In a prosthetic finger, the outer segment has a tongue 9 mm wide that turns between two ears of the inner segment, both in PA12. The joint needs a pivot from each side. From the finger's middle plane, the tongue ends at 4.5 mm and has a 5 mm bore; each ear lies from 4.7 to 6.4 mm with a 5.25 mm bore, and then opens into a recess 8.4 mm wide. The ears must turn freely and stay on. A knock on the fingertip can load the joint with about 250 N for a moment, half on each side. The outer end is in view, near the finger's skin at 7 mm, and gets wet. Eight per hand and 120 hands make 960 a year.

This is a small headed stub, turned from 303 stainless bar: it cuts cleanly, stays bright and doesn't rust.

The shank is 5.06 mm thick, so it is tight in the tongue's 5 mm bore and loose in the ear's 5.25. A plain shank would hold by that 0.06 mm alone, and PA12 creeps, so in time it could turn with the ear and work out. A knurl of 32 straight ridges bites into the plastic and prevents that. It runs from just behind the nose to 4.3 mm from the middle plane and no further, so that the ear turns on smooth steel, and measures 5.16 mm over its crests, so that it passes the ear's bore with 0.09 mm to spare. The nose tapers to 4.5 mm to start it straight, and ends 0.3 mm short of the middle plane, so two stubs never meet.

In the ear a knock gives 125 / (5.06 x 1.7) = 15 N/mm2, a third of what PA12 yields at. The tongue's mouth bears more, because the ear loads the stub 2.9 mm outside the middle of its 3.7 mm grip: 125 / (5.06 x 3.7) x (1 + 6 x 2.9 / 3.7) = 38 N/mm2. That is still under the 45 or so at which PA12 yields, but with little to spare.

The head is 8 mm wide and 0.8 mm thick, and keeps the ear on. Its underside sits at 6.5 mm, which leaves the ear 0.1 mm to turn. No shoulder stops it there, so the press is set to leave 14.6 mm across the two heads; any deeper, and they may clamp the ears. It ends 0.3 mm above the skin, with a bevelled edge. A 3.5 mm bore with a chamfered mouth makes it hollow and light, and leaves 0.78 mm of wall.

The part in FreeCAD (millimetres):

```python
"""Pivot. Two are pressed into each distal segment, where their knurl bites; the proximal's ears turn under their heads. The knurl ends inside the tongue."""

import FreeCAD as App
import Part
from FreeCAD import Vector

PIVOT_D, PIVOT_HEAD, PIVOT_BORE, PIVOT_SEAT, PIVOT_TOP, PIVOT_MOUTH = 5, 8, 3.5, 6.5, 7.3, 0.6
KNURL_D, KNURL_START, KNURL_END, KNURL_RIDGES, RIDGE_SIDE = 5.16, 0.9, 4.3, 32, 0.3  # over the crests; each ridge is the corner of a square bar sunk in the shank


def turned(*profile):
    """A piece revolved about Z from its half section (diameter, z)."""
    points = [Vector(d / 2, 0, z) for d, z in profile]
    face = Part.Face(Part.makePolygon(points + points[:1]))
    return face.revolve(Vector(0, 0, 0), Vector(0, 0, 1), 360)


PIVOT_PROFILE = ((PIVOT_D - 0.5, 0.3), (PIVOT_D + 0.06, 0.8), (PIVOT_D + 0.06, PIVOT_SEAT), (PIVOT_HEAD, PIVOT_SEAT), (PIVOT_HEAD, PIVOT_SEAT + 0.4), (PIVOT_HEAD - 0.8, PIVOT_TOP))

pivot = turned((PIVOT_BORE, PIVOT_PROFILE[0][1]), *PIVOT_PROFILE, (PIVOT_BORE + 2 * PIVOT_MOUTH, PIVOT_TOP), (PIVOT_BORE, PIVOT_TOP - PIVOT_MOUTH))

ridge = Part.makeBox(RIDGE_SIDE, RIDGE_SIDE, KNURL_END - KNURL_START, Vector(-RIDGE_SIDE, -RIDGE_SIDE, 0))
ridge.Placement = App.Placement(Vector(KNURL_D / 2, 0, KNURL_START), App.Rotation(Vector(0, 0, 1), -45))
ridges = [ridge.rotated(Vector(0, 0, 0), Vector(0, 0, 1), i * 360 / KNURL_RIDGES) for i in range(KNURL_RIDGES)]

result = pivot.multiFuse(ridges)
Part.show(result)
```
